This part is the underside of a small robot's turning column. It sits on the waist gear and carries the whole arm.

Datum: centre of the gear's output face, z up, front at −y.
- Gear: Ø85 output with twelve M4 threads on Ø72. Its fixed Ø93 neck ends at z −8.
- A cable sleeve's flange, Ø45.7 × 1.85, lies on the gear face and must be trapped loosely. Wires may touch only the sleeve.
- Column above: Ø204 sole at z −4, M5 threads at (±21, −93), M5 screws coming down at (±14, 92), 4 mm dowels at (0, −94) and (0, 93). Its ceiling is at z 15 within radius 40.
- Fixed base rim, Ø172, at z −20, with a zero mark at +x that one on this part must meet.
- Travel ±165°, then a stop within 3° on a fixed Ø22 bush: radius 96, 64° from +x, z −31.5 to −21.5.
- Peak loads: 143 Nm turning, 167 Nm tilting.
- 2,500 a year.

The part has to spread the gear's small screw circle to a joint at radius 93, past a fixed neck and rim. At 2,500 a year a die pays, so it is gravity die cast in A356 and machined on its seats.

The hub is 8 mm thick over the gear, with a Ø85 recess 5 mm deep to centre it. At peak torque each screw sees 143 / (12 × 0.036) = 330 N. A cone leads down to a 7 mm web and a 14 mm rim, deep enough for M5 threads and dowels. The rim clears the base by 2 mm.

The sleeve's recess is 2 mm deep, so its 1.85 mm flange can't hold the gear joint open. The tapered bore, Ø35 at its narrowest, keeps the hub off the wires.

The stop lug stands opposite the bush, 14° wide at its root and 10 mm deep. It takes 143 / 0.096 = 1.5 kN, which bends its root at about 9 MPa. Its two radial faces stay as cast, and without draft would drag in the die: each leans by 2°, or 0.35 mm over its 10 mm.

CAD program (FreeCAD, mm):

```python
"""Swing plate. The origin is on the arm's shoulder axis, 102 mm above the brief's datum: the gear's output face lies at z -102."""

import math

import FreeCAD as App
import Part
from FreeCAD import Vector


def polar(r, angle, at=(0, 0)):
    return at[0] + r * math.cos(math.radians(angle)), at[1] + r * math.sin(math.radians(angle))


def circle_of(d, count, start=0, at=(0, 0)):
    return tuple(polar(d / 2, start + 360 * k / count, at) for k in range(count))


def both_u(*points):
    return tuple((s * u, v) for u, v in points for s in (-1, 1))


def facing(way, level, at=(0, 0)):
    """A place on a face, with its z pointing out of that face."""
    return App.Placement(Vector(at[0], at[1], level), App.Rotation(Vector(1, 0, 0), 180 if way == "-Z" else 0))


SHOULDER_HEIGHT = 290
STOCK = 1.5
CLEAR = {2.5: 2.9, 3: 3.4, 4: 4.5, 5: 5.5, 6: 6.6}
DOWEL_PRESS = 3.98
MARK_DEPTH = 0.8
GEAR_OUT, GEAR_LENGTH = 85, 37
GEAR_OUT_HOLES = circle_of(72, 12, 15)
WAIST_SHAFT = 38
DRUM_D = 172
DECK_TOP = 151
WAIST_LUG_ANGLE = 244
WAIST_LUG_SPAN = 14
COLLAR_D, COLLAR_UNDER, COLLAR_SEAM, LUG_HEIGHT = 204, -120, -106, 10
WAIST_FACE = DECK_TOP + GEAR_LENGTH - SHOULDER_HEIGHT
PLATE_BORE = 34  # wider than the sleeve, so that the harnesses touch only its rounded mouth
PLATE_HUB = WAIST_FACE + 8
PLATE_PILOT = WAIST_FACE - 5
SLEEVE_SEAT = 2
SLEEVE_LIP = 4
DRAFT = math.tan(math.radians(2))


def outline(size, at, level, inset=0):
    """A rounded rectangle of width, height and corner radius."""
    width, height, r = size
    arcs = []
    for k, (u, v) in enumerate(((1, 1), (-1, 1), (-1, -1), (1, -1))):
        centre = Vector(at[0] + u * (width / 2 - r), at[1] + v * (height / 2 - r), level)
        circle = Part.Circle(centre, Vector(0, 0, 1), r - inset)
        arcs.append(Part.ArcOfCircle(circle, k * math.pi / 2, (k + 1) * math.pi / 2))
    edges = []
    for k, arc in enumerate(arcs):
        edges += [arc.toShape(), Part.LineSegment(arc.EndPoint, arcs[(k + 1) % 4].StartPoint).toShape()]
    return Part.Wire(edges)


def turned(profile):
    """A solid of revolution about z from (radius, z) corners."""
    points = [Vector(r, 0, z) for r, z in profile]
    return Part.Face(Part.makePolygon(points + points[:1])).revolve(Vector(0, 0, 0), Vector(0, 0, 1), 360)


def flat(way, level, size, inner, rise=4):
    ring = turned([(inner / 2, 0), (size / 2, 0), (size / 2, rise), (inner / 2, rise)])
    return ring.transformed(facing(way, level).toMatrix())


def seat(way, level, d, depth, lead=0.5):
    r = d / 2
    shape = turned([(0, 0), (r + lead, 0), (r, -lead), (r, -depth), (0, -depth)])
    return shape.transformed(facing(way, level).toMatrix())


def holes(way, level, points, d, depth, kind="drill", sink=None):
    """Through holes, which run out past the wall. sink: a counterbore's diameter and depth."""
    r, full = d / 2, depth + 0.5
    mouth = [(r + 0.3, 0), (r, -0.3)] if kind == "ream" else [(r, 0)]
    if sink:
        mouth = [(sink[0] / 2, 0), (sink[0] / 2, -sink[1]), (r, -sink[1])]
    shape = turned([(0, 0), *mouth, (r, -full), (0, -full)])
    return [shape.transformed(facing(way, level, p).toMatrix()) for p in points]


def mark(level, start, end):
    """A V groove along x in an underside, that runs out over an edge."""
    low, high = level - 0.5, level + MARK_DEPTH - 0.05
    wide = MARK_DEPTH + 0.5
    narrow = wide - (high - low)
    points = [Vector(start, y, z) for y, z in ((-wide, low), (wide, low), (narrow, high), (-narrow, high))]
    return Part.Face(Part.makePolygon(points + points[:1])).extrude(Vector(end - start, 0, 0))


def swing_plate_skin():
    rim, hub, top = COLLAR_D / 2, PLATE_HUB + STOCK, COLLAR_SEAM + STOCK
    pilot = GEAR_OUT / 2 - STOCK
    skin = turned([(PLATE_BORE / 2, top), (PLATE_BORE / 2 + 1.5, hub), (45, hub), (56, COLLAR_SEAM + 4), (66, COLLAR_SEAM - 4), (83, COLLAR_SEAM - 4), (85, top), (rim, top),
                   (rim - 0.5, COLLAR_UNDER), (83, COLLAR_UNDER), (80, COLLAR_UNDER + 3), (61, COLLAR_UNDER + 3), (49, PLATE_PILOT),
                   (pilot, PLATE_PILOT), (pilot - 0.3, top)])

    # stop lug, with draft on its two radial faces: the wedge leans outward on its way down
    corners = [(0, 0), *(polar(COLLAR_D, WAIST_LUG_ANGLE + s * WAIST_LUG_SPAN / 2) for s in (-1, 1)), (0, 0)]
    wedge = Part.Face(Part.makePolygon([Vector(x, y, COLLAR_UNDER) for x, y in corners]))
    lean = LUG_HEIGHT * DRAFT / math.sin(math.radians(WAIST_LUG_SPAN / 2))
    lug = wedge.extrude(Vector(*polar(lean, WAIST_LUG_ANGLE), -LUG_HEIGHT))
    lug = lug.common(turned([(88, COLLAR_UNDER), (88.5, COLLAR_UNDER - LUG_HEIGHT), (rim - 1.3, COLLAR_UNDER - LUG_HEIGHT), (rim - 1, COLLAR_UNDER)]))

    # pads for the zero marks
    size, bottom = (8, 26, 2), COLLAR_UNDER + 1
    pads = [Part.makeLoft([outline(size, p, top), outline(size, p, bottom, (top - bottom) * DRAFT)], True, True)
            for p in both_u((rim - 2.5, 0))]
    return skin.fuse([lug, *pads]).removeSplitter()


part = swing_plate_skin()

part = part.cut(flat("+Z", COLLAR_SEAM, 216, inner=160))
part = part.cut(flat("+Z", PLATE_HUB, 96, inner=26))
part = part.cut(holes("+Z", PLATE_HUB, GEAR_OUT_HOLES, CLEAR[4], 8))
part = part.cut(holes("+Z", COLLAR_SEAM, both_u((14, 92)), 5, 14, "tap"))
part = part.cut(holes("+Z", COLLAR_SEAM, ((0, -94), (0, 93)), DOWEL_PRESS, COLLAR_SEAM - COLLAR_UNDER, "ream"))

part = part.cut(seat("-Z", PLATE_PILOT, GEAR_OUT, 5))
part = part.cut(seat("-Z", WAIST_FACE, WAIST_SHAFT + 2 * SLEEVE_LIP, SLEEVE_SEAT))
part = part.cut(holes("-Z", COLLAR_UNDER, both_u((21, -93)), CLEAR[5], 14, sink=(10, 2.5)))
part = part.cut(mark(COLLAR_UNDER, DRUM_D / 2 - 8, COLLAR_D / 2 + 4))

result = part.removeSplitter()
Part.show(result)
```
